A well in the floor of a nitrogen glovebox, 1604 x 794 mm inside, is closed by six equal covers in a row, over which people work in thin butyl gloves. Each cover spans the 794 mm, rests at both ends on ledges 10 mm wide whose tops lie 2 mm below the floor, has to finish level with that floor, and may carry 1 kN spread over it. It is raised with a hand-held suction cup 80 mm across, rated 15 kg, and lives in dry gas with some solvent vapour; 360 are needed a year.

Sheet of 2 mm fills the step above the ledges exactly, but a flat strip would not carry the load: 1 kN x 0.78 m / 8 = 98 N m on 177 mm³ is 550 MPa, far beyond the yield of 304. Two long edges folded down to 30 mm bring this to 98 N m x 26.4 mm / 28,300 mm⁴ = 91 MPa. The ribs are 768 mm long and stop 3 mm short of each ledge, so only the flat ends rest there.

The cover measures 265.8 x 792 mm, which leaves 1.5 mm between neighbours and 1 mm at each end. It weighs about 4 kg, well within the cup's rating. The face has no finger holes and is polished, so that the cup holds. All edges are polished round to spare the gloves. It is laser-cut and folded from 304, which stands the solvent vapour without paint.

The model, in CadQuery:

```python
"""Well cover. Upside down, as it is folded. Its face is polished for the suction lifter, and its edges to spare the gloves."""

import cadquery as cq

SHELL_T = 3
WELL_L = 1610
WELL_D = 800
COVERS = 6
COVER_T = 2
COVER_RIB = 30
LEDGE_W = 10
COVER_PITCH = (WELL_L - 2 * SHELL_T) / COVERS


def slab(length, width, radius, height):
    return cq.Workplane("XY").rect(length, width).extrude(height).edges("|Z").fillet(radius)


def trough(width, height, t, length):
    """Sheet folded up along both sides, bent to an inside radius of t."""
    side, bend = width / 2, 2 * t
    return (
        cq.Workplane("XZ")
        .moveTo(-side, height)
        .lineTo(-side, bend)
        .tangentArcPoint((-side + bend, 0), relative=False)
        .lineTo(side - bend, 0)
        .tangentArcPoint((side, bend), relative=False)
        .lineTo(side, height)
        .lineTo(side - t, height)
        .lineTo(side - t, bend)
        .tangentArcPoint((side - bend, t), relative=False)
        .lineTo(-side + bend, t)
        .tangentArcPoint((-side + t, bend), relative=False)
        .lineTo(-side + t, height)
        .close()
        .extrude(length / 2, both=True)
    )


width, depth = COVER_PITCH - 1.5, WELL_D - 2 * SHELL_T - 2
cover = trough(width, COVER_RIB, COVER_T, depth - 2 * LEDGE_W - 4).union(
    slab(width - 4 * COVER_T, depth, 3, COVER_T)
)

result = cover
```
